A servo motor drives a robot's shoulder from outside a cast housing filled with grease. This part joins the two and keeps the grease in. Heights are from the motor's flange toward the housing.

- Motor: 9 kg, 273 mm long, axis level. Spigot 110 mm diameter, 5 mm high, with no groove; four 9 mm holes on a 145 mm circle.
- Housing: outer face at 16 mm, machined to 190 mm diameter, with a 120 mm bore through a 7 mm wall. Eight 6.6 mm holes on a 140 mm circle are reached from inside.
- A 36 mm gear on the motor's shaft passes through the middle.
- Reaction torque: 15 N m, at the motor's highest current.
- The motor must come off from outside without opening the housing.
- 200 a year.

The two screw circles almost coincide, so I fix a ring to the housing from inside and the motor to the ring from outside. It is turned from thick 6061 tube, 186 mm across, and fills the 16 mm between the faces.

The motor's four M8 threads go right through. They come out beyond the 120 mm pilot, on the dry side. The eight M6 threads are blind, 10 mm long, and turned 22.5° from the M8 ones, so they don't meet.

A pilot 7 mm high centres the ring in the housing's wall and carries an O-ring groove 2.7 mm wide. The M6 screws' holes run from the grease to the joint outside that O-ring, so a bonded seal, 6.7 x 10 x 1 mm, goes under each screw's head. The motor's spigot has no groove, so a recess 1.6 mm deep at the mouth of its seat holds a second O-ring, which the motor's flange squeezes. Behind that seat the bore narrows to 96 mm, well clear of the gear. The motor's overhang is only 9 x 9.81 x 0.137 = 12 N m, which these wide screw circles carry easily.

The model, in FreeCAD:

```python
"""Shoulder adapter."""

import math
import FreeCAD as App
import Part
from FreeCAD import Vector

PITCH = {3: 0.5, 4: 0.7, 5: 0.8, 6: 1, 8: 1.25, 10: 1.5, 12: 1.75}
TAP_DRILL = {3: 2.5, 4: 3.3, 5: 4.2, 6: 5, 8: 6.8, 10: 8.5, 12: 10.2}
DRILL_POINT = 140
LEAD_IN = 0.5  # chamfer on every seat and spigot
SLIP = 0.08
GROOVE_W = 2.7
GROOVE_D = 1.6


def circle(pcd, count, start=0):
    turns = [math.radians(start + 360 * k / count) for k in range(count)]
    return [(pcd / 2 * math.cos(t), pcd / 2 * math.sin(t)) for t in turns]


SERVO_130 = dict(pilot=110, pilot_h=5, pcd=145, m=8)


def ring_recess(servo):
    """In the mouth of a motor's seat. The flange squeezes an O-ring in it, so the motor's spigot is plain."""
    return servo["pilot"] + 2 * GROOVE_W


POCKET_FLOOR = -26
SHOULDER_MOTOR_Z = -42
SHOULDER_ADAPTER_D = 186
SHOULDER_ADAPTER_PILOT = 120
SHOULDER_ADAPTER_PILOT_H = 7
SHOULDER_ADAPTER_BORE = 96
SHOULDER_ADAPTER_SPOTS = circle(140, 8, 22.5)
SHOULDER_ADAPTER_T = POCKET_FLOOR - SHOULDER_MOTOR_Z  # z = 0 under the motor's flange; the casting is at z = t


def turn(profile):
    """Revolves an outline of (diameter, z) about the Z axis."""
    points = [Vector(d / 2, 0, z) for d, z in profile]
    outline = Part.Face(Part.makePolygon(points + points[:1]))
    return outline.revolve(Vector(0, 0, 0), Vector(0, 0, 1), 360)


def through_hole(m, length, above=2):
    """A threaded hole from z = 0 up through the length."""
    return Part.makeCylinder(m / 2, length + 2 * above, Vector(0, 0, -above))


def tapped_hole(m, length, z, above=2):
    """A blind threaded hole down from z, with its tap drill's run-out and point."""
    r = TAP_DRILL[m] / 2
    depth = length + 3 * PITCH[m]
    point = r / math.tan(math.radians(DRILL_POINT / 2))
    thread = Part.makeCylinder(m / 2, length + above, Vector(0, 0, z - length))
    core = Part.makeCylinder(r, depth, Vector(0, 0, z - depth))
    tip = Part.makeCone(0, r, point, Vector(0, 0, z - depth - point))
    return thread.multiFuse([core, tip]).removeSplitter()


def ring_groove(d, z, fit=SLIP):
    """The groove of an O-ring in a spigot of diameter d, as points of its outline with z rising."""
    return [(d - fit, z - GROOVE_W / 2), (d - 2 * GROOVE_D, z - GROOVE_W / 2), (d - 2 * GROOVE_D, z + GROOVE_W / 2), (d - fit, z + GROOVE_W / 2)]


servo = SERVO_130
d, t, bore = SHOULDER_ADAPTER_D, SHOULDER_ADAPTER_T, SHOULDER_ADAPTER_BORE
end, pilot, seat = t + SHOULDER_ADAPTER_PILOT_H, SHOULDER_ADAPTER_PILOT - SLIP, servo["pilot"]
seat_floor = servo["pilot_h"] + 1

ring = turn([
    (ring_recess(servo), 0), (d - 2, 0), (d, 1), (d, t), (pilot, t),
    *ring_groove(SHOULDER_ADAPTER_PILOT, t + SHOULDER_ADAPTER_PILOT_H / 2),
    (pilot, end - LEAD_IN), (pilot - 2 * LEAD_IN, end),
    (bore, end), (bore, seat_floor), (seat, seat_floor),
    (seat, GROOVE_D + LEAD_IN), (seat + 2 * LEAD_IN, GROOVE_D), (ring_recess(servo), GROOVE_D),
])

motor_hole = through_hole(servo["m"], t)
fixing_hole = tapped_hole(6, 10, t)
holes = [motor_hole.translated(Vector(x, y, 0)) for x, y in circle(servo["pcd"], 4, 45)]
holes += [fixing_hole.translated(Vector(x, y, 0)) for x, y in SHOULDER_ADAPTER_SPOTS]

result = ring.cut(holes)
Part.show(result)
```
